- Carries a 70 kg laser source inside a cabinet on castors.
- Datum: top of two lengthwise rails, cabinet centre line, outer face of the front panel.
- Rails: steel tube, top faces from 268 to 298 either side of the centre, running the cabinet's whole length.
- Source: case 448 wide and 860 long, flat underneath, with four M5 fixing holes 238 either side, at 280 and 1060 back.
- A 12 mm cable from the voltage stabiliser below must rise behind it to the source; the rear wall's inner face is 1248 back. The source's 16 mm hoses come in through that wall, 90 above the rails.
- Wiring of the front control panel needs the first 200 mm free.
- Still air, indoor dust, the odd jolt when rolled.
- 120 a year, one per machine.

The rails stand close to the source's sides, so a flat plate can span them. Take the worst case, with 70 kg spread evenly under the 448 mm case: the moment at the middle is 343 N x (268 - 112) mm = 54 N m. Over 950 mm of 3 mm plate that is 38 MPa. The stiff case is fixed only 30 mm from the rails and bears mostly there, so the plate sags little and does without folded edges.

So it is 3 mm DC01, laser-cut, 576 x 950. Each long edge lies 20 mm on its rail and leaves 10 mm of rail top for the weld. The shelf starts at 200 and ends at 1150, which leaves 98 mm behind it for the stabiliser's cable.

Four self-clinching M5 nuts take the source's screws from above, so nobody has to hold a nut underneath.

CAD program (CadQuery, mm):

```python
"""Cabinet shelf."""

import cadquery as cq

PLATE = 3
CLINCH = {4: (5.4, 7.9), 5: (6.4, 8.7)}  # self-clinching nuts: hole, body
CABINET = (600, 1250)
LID_FRONT = 200
SOURCE = (448, 860, 177)
SOURCE_Y = 670
UNIT_SCREW_X = 238

CABINET_HALF = CABINET[0] / 2

result = (
    cq.Workplane("XY")
    .moveTo(-(CABINET_HALF - 12), LID_FRONT)
    .lineTo(CABINET_HALF - 12, LID_FRONT)
    .lineTo(CABINET_HALF - 12, CABINET[1] - 100)
    .lineTo(-(CABINET_HALF - 12), CABINET[1] - 100)
    .close()
    .extrude(PLATE)
    # Holes for self-clinching nuts.
    .copyWorkplane(cq.Workplane("XY", origin=(0, SOURCE_Y, PLATE)))
    .rarray(2 * UNIT_SCREW_X, SOURCE[1] - 2 * 40, 2, 2)
    .hole(CLINCH[5][0], PLATE)
)
```
